- Drives the nut of a milling vise by hand and takes the clamping thrust in compression.
- Datum: front face of the thrust bearing, x = 0; rearward is +x.
- Bearing: 25 x 42 mm, 4 mm thick, in a 42.5 mm recess that reaches 17 mm forward.
- Bore behind the bearing: 25 mm, to x = 20.
- Collar outside it: M24 x 1.5, 14 mm long, screwed on from the rear and adjustable for end play.
- Handle: 19 mm hexagon socket, 26 mm deep, right behind the collar.
- Nut: M24 x 3 left hand. Its thread covers x = -342 to -164 when shut and -191 to -13 when open. At least 35 mm must engage in both. Its closed end comes to x = -203.
- 33 kN thrust, 80 Nm torque.
- Coolant and fine chips. Quantity: 3,000 a year.

All but the hexagon is round, so the screw is turned from C45 between centres and the hexagon milled.

- Full thread from x = -200 to -156 overlaps the nut by 35 mm at both ends of travel. With its chamfers the thread is 48 mm long. Only this part is hardened.
- The 20 mm shank carries 33.4 kN / 314 mm² = 106 N/mm², plus 51 N/mm² of torsion. Together that is about 138 N/mm², well within C45.
- A 42 mm shoulder, 9 mm thick, backs the whole bearing washer. In the recess it leaves a 0.25 mm gap, which keeps all but the finest chips from the bearing. A 1.5 mm radius joins it to the shank.
- The journal is 24.95 mm, with a relief at the shoulder so the washer seats flat.
- Behind the shoulder, grooves aside, each step is smaller than the last. The hexagon is cut from a 21.8 mm round, so the collar's thread passes over it.

The part in build123d (millimetres):

```python
"""Lead screw, drawn along +z from its threaded tip; the brief's x = 0 lies at z = 202.

The places along x below count from the front of the vise's rails, 28 mm behind the front of its base; the brief's x = 0 is 327 there.
"""

from math import radians, tan
from build123d import *

BOSS_FRONT = 310
RECESS_DEPTH = 21
SPOT_X = 347
EDGE = 0.6
GAP, OPENING, OVERTRAVEL = 9, 150, 1
STROKE = OPENING + OVERTRAVEL  # full travel of the nut
NUT_L = 186
SPIGOT_L = 12  # rear end of the nut; it follows the screw's shoulder into the bearing recess, so that 1.5 diameters of thread grip with the jaws shut
NOSE_WALL = 4
TIP_ROOM = 1
THREAD_D = 24
THREAD_L = 48
SHANK_D, SHANK_R = 20, 1.5
CENTRE = 3.5  # depth of the 60 degree centre holes
SHOULDER_L = 9  # it backs the whole thrust washer, and lies deep in the recess as a gap seal
JOURNAL_D, RUNNING, END_PLAY, RELIEF_W, RELIEF_DEPTH = 25, 0.05, 0.08, 0.6, 0.2
THRUST_D, WASHER_T, CAGE_T = 42, 1, 2  # ISO 3031 needle cage 25 x 42 x 2 between washers
COLLAR_L = 14
COLLAR_BORE = 24
RUN_OUT_D, RUN_OUT_W, SETTING = 21.5, 3, 0.5  # the collar can go so much further
HEX, HEX_L, HEX_BLANK, HEX_LEAD = 19, 25, 21.8, 2.5  # DIN 475 hexagon 19
WASHER_X = BOSS_FRONT + RECESS_DEPTH - 2 * WASHER_T - CAGE_T
NUT_X = WASHER_X - SHOULDER_L - SPIGOT_L - STROKE + GAP
TIP_X = NUT_X + STROKE - GAP - NUT_L + NOSE_WALL + TIP_ROOM
COLLAR_X = SPOT_X + END_PLAY
HEX_X = COLLAR_X + COLLAR_L


def screw_outline():
    """Radius and length of the turned screw, from its threaded tip."""
    shoulder, step, end = WASHER_X - TIP_X, COLLAR_X - SETTING - TIP_X, HEX_X + HEX_L - TIP_X
    shank, crest, flange, journal, seat, neck, blank = SHANK_D / 2, THREAD_D / 2, THRUST_D / 2, (JOURNAL_D - RUNNING) / 2, COLLAR_BORE / 2, RUN_OUT_D / 2, HEX_BLANK / 2
    return [
        (shank, 0), (crest, crest - shank), (crest, THREAD_L - crest + shank), (shank, THREAD_L),
        (shank, shoulder - SHOULDER_L), (flange - EDGE, shoulder - SHOULDER_L), (flange, shoulder - SHOULDER_L + EDGE), (flange, shoulder),
        (journal - RELIEF_DEPTH, shoulder), (journal - RELIEF_DEPTH, shoulder + RELIEF_W), (journal, shoulder + RELIEF_W),
        (journal, step - EDGE), (journal - EDGE, step), (neck, step), (neck, step + RUN_OUT_W), (seat, step + RUN_OUT_W),
        (seat, step + COLLAR_L - seat + blank), (blank, step + COLLAR_L), (blank, end - HEX_LEAD), (blank - HEX_LEAD, end),
    ]


outline = screw_outline()
end = outline[-1][1]
with BuildPart() as screw:
    with BuildSketch(Plane.XZ) as section:
        mouth = CENTRE * tan(radians(30))
        Polygon((0, CENTRE), (mouth, 0), *outline, (mouth, end), (0, end - CENTRE), align=None)
        fillet(section.vertices().sort_by_distance((*outline[4], 0))[0], SHANK_R)
    revolve()
    with BuildSketch(Plane.XY.offset(end)):
        Circle(HEX_BLANK)
        RegularPolygon(HEX / 2, 6, major_radius=False, rotation=30, mode=Mode.SUBTRACT)
    extrude(amount=-HEX_L, mode=Mode.SUBTRACT)

result = screw.part
```
